- Job: one of two upright walls in the middle of a machinery skate's frame. It carries a bearing sleeve and passes its load up into the deck.
- Datum: Y from the axle line, Z from the floor, X from the skate's middle.
- Sleeve: 96 mm outside diameter, along X, centre at Y 0, Z 67.5. It is welded in.
- Deck: underside at Z 146.
- Cross plates: inner faces at Y +72 and -72.
- Cables need the space from the middle out to X 22. A wheel turns from X 34 outward, about the sleeve's centre line; a recess in it, 102 mm across and 20 mm deep, takes the sleeve's end.
- Load: 21 kN upward from the sleeve.
- Keep at least 8 mm above the floor.
- Dusty, damp halls.
- 600 a year.

Between the cables and the wheel there are 12 mm. A 10 mm plate of S355 uses them and leaves 2 mm to the wheel. It is flat, so one laser cut makes it, hole included.

The outline fills the space between the cross plates and up to the deck, 144 mm long, so three edges can be welded. The hole is 96.4 mm, which leaves 0.2 mm all round to slide the sleeve in before welding. Across that gap the weld carries the load, not the edge of the hole: a 3 mm fillet round the face toward the wheel has a throat of 2.1 mm and a length of 302 mm, so 21 kN give only 33 MPa on average. On that side it leaves the cables their space. It stands out to X 35, but at X 34 it is only 98 mm across, so it enters the wheel's recess with 2 mm all round.

The lower edge lies at Z 16, but there it would leave a strip of just 3 mm under the hole. So the wall dips to Z 10 below the sleeve, with rounded ramps, and the strip becomes 9 mm deep.

The part in CadQuery (millimetres):

```python
"""Centre wall, drawn flat: X here is the brief's Y, Y is its Z, and Z runs through the plate from the brief's X 22 toward the wheel."""

import cadquery as cq

PLATE = 10  # load-bearing walls
FRAME_LOW, FRAME_TOP = 16, 146  # lower and upper edge of the walls
KEEL_LOW, KEEL_L, KEEL_RAMP = 10, 70, 20  # the walls dip under the bearings
CROSS_Y = 72
WHEEL_D = 135
AXLE_Z = WHEEL_D / 2
BOSS_D = 96
BOSS_PLAY = 0.4
AXLE_AT = (0, AXLE_Z)


def symmetric(half):
    """The corners of a right half, and their mirror images."""
    return [*half, *[(-x, y) for x, y in half[::-1]]]


KEEL = [(KEEL_L / 2, KEEL_LOW), (KEEL_L / 2 + KEEL_RAMP, FRAME_LOW)]

wall = (
    cq.Workplane("XY")
    .polyline(symmetric([*KEEL, (CROSS_Y, FRAME_LOW), (CROSS_Y, FRAME_TOP)]))
    .close()
    .extrude(PLATE)
)

# round the four corners of the keel
wall = (
    wall.edges("|Z")
    .edges(cq.selectors.BoxSelector((-CROSS_Y + 1, 0, 0), (CROSS_Y - 1, FRAME_LOW + 1, PLATE)))
    .fillet(10)
)

boss_hole = cq.Workplane("XY").center(*AXLE_AT).circle((BOSS_D + BOSS_PLAY) / 2).extrude(PLATE)

result = wall.cut(boss_hole)
```
